- Rotor sheet for the two outer packets of a three-packet, eight-pole rotor; each packet is 18 mm long. 864,000 a year.
- Datum: shaft axis, with the shaft's keyway at the top.
- Magnets: eight a packet, bonded on radius 41, each 36° wide and 3.8 thick. They need locating round the rim.
- Angle: in the middle packet a pole lies a quarter turn from the keyway. The rear packet's poles are turned 5° one way, the front packet's 5° the other. One sheet should serve both.
- Shaft: seat 36 mm, keyway 6 wide and 2.5 deep.
- Peak torque 30 N m, shared by 108 sheets.
- Low mass and inertia are wanted.

Turning the poles 5° from the keying tab settles both outer packets: laid one way up the sheet suits the rear, turned over it suits the front. The middle packet's sheet can come from the same die, with only the bore's punch turned.

Between two magnets there is 6.4 mm of rim. A nib 6 mm wide and 1 mm high fills it with 0.2 mm of play on each side, so the magnets space themselves during bonding.

Eight 12 mm holes take out about a fifth of the area. They lie under the middle of the poles, where the flux parts to both sides and the ring behind carries least.

The 5.95 mm tab fits the keyway with 0.05 mm of play and clears its floor by 0.3 mm. At peak torque each tab takes 30 / 0.0169 / 108 = 16 N, about 20 MPa on its flank. M400-50A at 0.5 mm is stamped in a progressive die.

CAD program (CadQuery, mm):

```python
"""Skewed rotor lamination. For the rear packet and, turned over, for the front one."""

import math
import cadquery as cq

SHEET = 0.5
SLOTS = 12
POLES = 8
PACKETS = 3
SKEW = 360 / math.lcm(SLOTS, POLES) / PACKETS  # from packet to packet: a third of the cogging period
CORE_D, CORE_SEAT_D = 82, 36
CORE_BORE = CORE_SEAT_D + 0.05
NIB_W, NIB_H = 6, 1
LIGHTENING_R, LIGHTENING_D = 28.5, 12
CORE_KEY_W, CORE_KEY_DEPTH = 6, 2.5
CORE_TAB_W, CORE_TAB_R = CORE_KEY_W - 0.05, CORE_SEAT_D / 2 - CORE_KEY_DEPTH + 0.3
skew = SKEW

# nibs that space the magnets
nibs = (
    cq.Workplane("XY")
    .polarArray(CORE_D / 2, skew + 180 / POLES, 360, POLES)
    .rect(2 * NIB_H, NIB_W)
    .extrude(SHEET)
    .edges("|Z")
    .fillet(0.3)
)

tab = (
    cq.Workplane("XY")
    .center(0, CORE_TAB_R + 2)
    .rect(CORE_TAB_W, 4)
    .extrude(SHEET)
    .edges("|Z")
    .fillet(0.3)
)

sheet = (
    cq.Workplane("XY")
    .circle(CORE_D / 2)
    .circle(CORE_BORE / 2)
    .polarArray(LIGHTENING_R, skew, 360, POLES)
    .circle(LIGHTENING_D / 2)
    .extrude(SHEET)
    .union(nibs)
    .union(tab)
)

result = sheet
```
